On each side of a quadcopter's camera cage, a metal hoop has a sloping rear bar. An upright brace must support that bar and keep it from moving sideways.

- Datum: x from the frame's centre, tail positive; z from the ground.
- It stands on a 2.5 mm plate whose top is at z 6.5. Two slots in it, centred at x −55 and −43, are 2.2 mm wide with 6.2 mm straight sides.
- The bar's underside rises at 45° from (−62.1, 6.5) to (−39.6, 29), then runs level to x −31.6. A groove in the slope, centred at (−50.85, 17.75), is 2.2 mm wide and 0.9 mm deep, with a 14 mm floor.
- Behind it are an arm reaching to x −33 below z 12.5, a plate to x −31 below z 15, and a post to x −29.5.
- The hoop carries 6.5 N in flight, and side knocks in crashes.
- The hoop is lowered on last.
- 6,000 a year.

The slots and the groove all suit a 2 mm sheet, so I rout the brace from 2 mm phenolic laminate, with 0.1 mm of play on each face.

Two tabs, 6 mm long and 2.3 mm deep, drop into the slots and stop 0.2 mm short of the plate's underside. A tongue 13 mm long and 0.7 mm high enters the groove without touching its floor. Tabs and tongue together hold the bar sideways without a screw.

The rear edge steps back over the arm and the plate, 0.1 mm above each, and ends 0.2 mm short of the post. That makes the brace as long as the space allows.

Five triangular windows and two narrow slots turn the sheet into a light truss. A router leaves a radius in every inside corner, which would hold the tabs off their seat. Drilled reliefs of 1.6 mm at the tabs and steps remove it.

The part in OpenSCAD (millimetres):

```openscad
// Side plate, drawn lying flat: x is the frame's, y is the height above the ground, and z runs through the sheet's thickness.

$fn = 96;

PLATE_T = 2.5;
ARM_T = 6;
SIDE_T = 2;
Z_BOTTOM = 4;
Z_ARM = Z_BOTTOM + PLATE_T;
Z_MIDDLE = Z_ARM + ARM_T;
Z_DECK = Z_MIDDLE + PLATE_T;
TIGHT = 0.8;  // corner radius of small windows
PLAY = 0.1;

// Points turned about the origin, then shifted; the third number, the corner radius, is kept.
function turned(points, angle, to = [0, 0]) =
    let (c = cos(angle), s = sin(angle))
    [for (p = points) [to.x + p.x * c - p.y * s, to.y + p.x * s + p.y * c, p[2]]];

CAGE_SHOULDER = [-39.6, 29];
CAGE_HEEL = [CAGE_SHOULDER.x - (CAGE_SHOULDER.y - Z_ARM), Z_ARM];  // the sloping bar lies at 45 degrees
GROOVE_DEPTH = 0.9;
TONGUE_L = 13;
SIDE_BACK = -29.7;
SIDE_STEPS = [[-33.8, Z_MIDDLE + PLAY], [-31.6, Z_DECK + PLAY]];  // the steps clear the arm's root and the middle plate
TABS_X = [-55, -43];
TAB_L = 6;
TAB_H = 2.3;
TRUSS = [
    [[-56.4, 9.3], [-45.7, 9.3], [-50.7, 14.4]],
    [[-50.9, 15.8], [-45.7, 10.7], [-40.6, 15.8]],
    [[-45.2, 9.3], [-35.6, 9.3], [-40.4, 14.2]],
    [[-47.9, 17.4], [-37.5, 17.4], [-42.7, 22.5]],
    [[-41.9, 23.5], [-36.6, 18.2], [-36.6, 28.8]]
];
TRUSS_SLOTS = [[[-33.8, 23.5], 6.6, 90], [[-35.6, 16.3], 7.2, 45]];  // centre, length, angle
TRUSS_SLOT_W = 2 * TIGHT;

function xy(p) = [p.x, p.y];
function unit(v) = v / norm(v);

// The arc that rounds corner p on the way from a to b.
function corner(a, p, b, r) =
    let (
        d1 = unit(p - a),
        d2 = unit(b - p),
        turn = atan2(cross(d1, d2), d1 * d2),
        centre = p + unit(d2 - d1) * r / cos(turn / 2),
        start = atan2(d1.y, d1.x) - 90 * sign(turn),
        steps = ceil($fn * abs(turn) / 360)
    )
    [for (i = [0 : steps])
        let (angle = start + turn * i / steps)
        centre + r * [cos(angle), sin(angle)]];

// A face through the points, with each corner rounded by its own radius or else by the given one.
module outline(points, radius = 0) {
    n = len(points);
    polygon([
        for (i = [0 : n - 1])
            let (p = points[i], r = len(p) > 2 ? p[2] : radius)
            each r > 0
                ? corner(xy(points[(i + n - 1) % n]), xy(p), xy(points[(i + 1) % n]), r)
                : [xy(p)]
    ]);
}

BAR_MIDDLE = (CAGE_HEEL + CAGE_SHOULDER) / 2;
SIDE_RELIEFS = concat(
    [for (x = TABS_X, way = [-1, 1]) [x + way * TAB_L / 2, Z_ARM]],
    SIDE_STEPS
);

// Stands on the bottom plate and steps back over the arm's root and the middle plate.
module side_outline() {
    tabs = [
        for (x = TABS_X) each [
            [x - TAB_L / 2, Z_ARM],
            [x - TAB_L / 2, Z_ARM - TAB_H, 0.5],
            [x + TAB_L / 2, Z_ARM - TAB_H, 0.5],
            [x + TAB_L / 2, Z_ARM]
        ]
    ];
    low = SIDE_STEPS[0];
    high = SIDE_STEPS[1];
    back = [
        [low.x, Z_ARM, 0.5],
        low,
        [high.x, low.y, 0.5],
        high,
        [SIDE_BACK, high.y, 0.5],
        [SIDE_BACK, CAGE_SHOULDER.y - PLAY, 0.5],
        [CAGE_SHOULDER.x, CAGE_SHOULDER.y - PLAY, 3]
    ];
    height = GROOVE_DEPTH - 2 * PLAY;
    tongue = turned([
        [TONGUE_L / 2 + 1.5, 0, 2],
        [TONGUE_L / 2, height, 1],
        [-TONGUE_L / 2, height, 1],
        [-TONGUE_L / 2 - 1.5, 0, 2]
    ], 45, BAR_MIDDLE);
    outline(concat(tabs, back, tongue, [[CAGE_HEEL.x, CAGE_HEEL.y, 0.4]]));
}

module slot(length, width) {
    hull()
        for (way = [-1, 1])
            translate([way * (length - width) / 2, 0])
                circle(d = width);
}

module side_windows() {
    for (corners = TRUSS)
        outline(corners, TIGHT);
    for (s = TRUSS_SLOTS)
        translate(s[0])
            rotate(s[2])
                slot(s[1], TRUSS_SLOT_W);
}

linear_extrude(SIDE_T)
    difference() {
        side_outline();
        side_windows();
        for (p = SIDE_RELIEFS)
            translate(p)
                circle(TIGHT);
    }
```
